The barber raises and lowers the chair by treading on this pedal, and lifts it with the toe to lock the swivel.

It fits a 20 mm cross shaft with two parallel 12.8 mm holes, 152 mm apart, for 12 mm legs. M10 screws in the shaft's ends clamp the legs from outside, and the pedal must adjust lengthwise. The holes rise 33° at rest and swing 35° down and 17° up.

The shaft lies 22 mm in front of the column's axis and 30 mm above the base, which is flat to a 200 mm radius and then drops 30 mm. A cover 136 mm wide stands between the legs. Stay within 350 mm of the column's axis.

Pumping needs up to 47 Nm at the shaft, with at most 250 N from the foot. A 500 N stamp must not bend it. Wet salon floors; 10,000 a year.

One 12 mm rod bent into a U gives both legs and the tread without a weld. At 247 mm from the shaft, 47 Nm takes 190 N; fully drawn out, the tread stands at 278 mm.

There, a 500 N stamp bends each leg at the shaft with 250 × 268 / 170 = 394 MPa. Annealed C45 could yield, so the rod is bent soft, then hardened and tempered to 30 HRC and chromed against the wet. The bends are still to be tested under the stamp.

The front drops 24° from the legs, so at rest it rises only 9° under the shoe. Bend radii are 18 mm at the corners and 45 mm at the knees.

A 9 mm dimple on each leg's outer side, 11 mm from its tip, catches the clamping screw at full reach. Only 11 mm of tail then passes the shaft's centre, and it clears the base even with the pedal lifted.

The model, in CadQuery:

```python
"""Foot lever. Its origin is the shaft's middle; the legs run along x. On the chair it is drawn out to its dimples, so that its tails clear the base."""

from math import cos, radians, sin, tan
import cadquery as cq

LEVER_D = 12
LEVER_Y = 76
TAIL = 42
REACH = 190
TOE = 61
KNEE = 24
KNEE_R, CORNER_R, DIMPLE_D, DIMPLE_AT = 45, 18, 9, 11


def rounded_path(points, radii):
    """A wire through the points, with its inner corners rounded to the radii."""
    points = [cq.Vector(*p) for p in points]
    edges = []
    start = points[0]
    for before, corner, after, radius in zip(points, points[1:], points[2:], radii):
        u = (before - corner).normalized()
        v = (after - corner).normalized()
        half = u.getAngle(v) / 2
        arc_start = corner + u * (radius / tan(half))
        arc_mid = corner + (u + v).normalized() * (radius / sin(half) - radius)
        arc_end = corner + v * (radius / tan(half))
        edges.append(cq.Edge.makeLine(start, arc_start))
        edges.append(cq.Edge.makeThreePointArc(arc_start, arc_mid, arc_end))
        start = arc_end
    edges.append(cq.Edge.makeLine(start, points[-1]))
    return cq.Wire.assembleEdges(edges)


toe = (REACH + TOE * cos(radians(KNEE)), -TOE * sin(radians(KNEE)))
side = [(-TAIL, 0), (REACH, 0), toe]
path = rounded_path(
    [(x, -LEVER_Y, z) for x, z in side] + [(x, LEVER_Y, z) for x, z in side[::-1]],
    [KNEE_R, CORNER_R, CORNER_R, KNEE_R],
)
lever = (
    cq.Workplane("YZ", origin=(-TAIL, -LEVER_Y, 0))
    .circle(LEVER_D / 2)
    .sweep(path)
    .faces("<X")
    .edges()
    .chamfer(0.5)
)
for way in (-1, 1):  # the set screws take these dimples when the lever is set to its full reach
    dimple = cq.Solid.makeCone(
        DIMPLE_D / 2,
        0,
        DIMPLE_D / 2 / tan(radians(59)),
        pnt=cq.Vector(DIMPLE_AT - TAIL, way * (LEVER_Y + LEVER_D / 2), 0),
        dir=cq.Vector(0, -way, 0),
    )
    lever = lever.cut(cq.Workplane(obj=dimple))

result = lever
```
